This is the grip cover on the front of a corkscrew's steel handle. It should feel warm and recall wine. Datum: lever pivot at (0, 0), nose toward +X, spine toward +Y, in mm.

- It is fixed to a flat cheek. The cheek's spine is an arc through (-49, 20) and (-100.6, 6.6), its tail is at (-103, 1.2), and its lower edge passes (-80, 4.5), (-57, 9.4) and (-32, 6.5).
- Rivet heads 4 mm across and 1.1 high stand on the cheek at (-96.5, 3.5), (-55, 13) and (-18, 11.3), and are to be hidden. A fourth at (-27, 2.7) stays bare.
- The lever's nose sweeps a radius of 14.3 mm about the pivot. Folded, its wall lies 2.1 to 3.1 mm out from the cheek and reaches y = 6.5 at x = -31.5.
- Room outward from the cheek: 5.4 mm.
- Hands press with about 100 N; wine and washing by hand.
- 200,000 a year, at low cost.

Cork answers both wishes for the grip. At this volume I press granules and binder hot in a shut mould, which gives the rounded face without routing or sanding. The back is flat for the glue, and nothing is undercut.

The scale is 4.5 mm thick, inside the 5.4 mm allowed. It follows the cheek's spine, tail and lower edge, then ends in a rounded tip 16 mm from the lever pivot, clear of the lever's sweep. From the rim the face rises steeply and then rounds over to a flat crest. The steep start avoids a feather edge, and the rounding leaves room for the folded lever's wall.

Three pockets, 4.5 mm across and 1.3 deep, take the rivet heads with 0.25 mm to spare all round and 0.2 mm above. About 3 mm of cork remains over their centres, about 2 mm over their edges, and just over 1 mm beside the middle one. The bare rivet lies below the lower edge.

The part in FreeCAD (millimetres):

```python
"""Front scale. Lofted through contours that close in from the outline toward the crest."""

import FreeCAD as App
import Part
from FreeCAD import Vector

SPINE = [(6.2, 5.3), (-49, 20), (-100.6, 6.6)]
TAIL = (-103, 1.2)
BELLY = [(-96.6, -2.2), (-80, 4.5), (-69, 7.9), (-57, 9.4), (-44, 8.3), (-32, 6.5)]
KNIFE_AT = (-96.5, 3.5)
SPRING_PINS = [(-55, 13), (-18, 11.3)]
SCALE_T = 4.5
SCALE_TIP = [(-24, 5.9), (-17.5, 7.2), (-12.5, 10), (-10.4, 12.6), (-12.6, 13.9)]
CREST = [(-98.5, 2.3), (-75, 11.3), (-50, 14.5), (-25, 11.8), (-14.5, 11.8)]
CONTOURS = [(0, 0), (0.35, 0.06), (0.65, 0.17), (0.85, 0.35), (0.96, 0.54), (1, 0.72)]  # shares of thickness and of the way to the crest
POCKET_D, POCKET_DEEP = 4.5, 1.3  # over the rivet heads


def vectors(points):
    return [Vector(*p) for p in points]


def make_spline(points, **options):
    curve = Part.BSplineCurve()
    curve.interpolate(points, **options)
    return curve.toShape()


def point_along(edges, distance):
    """Point at a distance along a chain of edges."""
    for edge in edges:
        if distance <= edge.Length:
            return edge.valueAt(edge.getParameterByLength(distance))
        distance -= edge.Length


spine = Part.Arc(*vectors([SCALE_TIP[-1], *SPINE[1:]])).toShape()
crest, count = make_spline(vectors(CREST)), 120
belly = make_spline(
    vectors(BELLY + SCALE_TIP),
    InitialTangent=Vector(*BELLY[1]) - Vector(*BELLY[0]),
    FinalTangent=spine.tangentAt(spine.FirstParameter),
)
tail = Part.Arc(*vectors([SPINE[-1], TAIL, BELLY[0]])).toShape()
outline = [spine, tail, belly]
length = sum(edge.Length for edge in outline)
rim = [point_along(outline, length * k / count) for k in range(count)]
inward = [crest.distToShape(Part.Vertex(p))[1][0][0] - p for p in rim]
rings = [
    [p + v * way + Vector(0, 0, SCALE_T * high) for p, v in zip(rim, inward)]
    for high, way in CONTOURS
]
parameters = [float(k) for k in range(count + 1)]
wires = [
    Part.Wire([make_spline(ring, PeriodicFlag=True, Parameters=parameters)])
    for ring in rings
]
cork = Part.makeLoft(wires, True, False, False, 8)  # solid, smooth, open, up to degree 8

pockets = [
    Part.makeCylinder(POCKET_D / 2, POCKET_DEEP, Vector(*p))
    for p in [KNIFE_AT, *SPRING_PINS]
]
result = cork.cut(pockets)
Part.show(result)
```
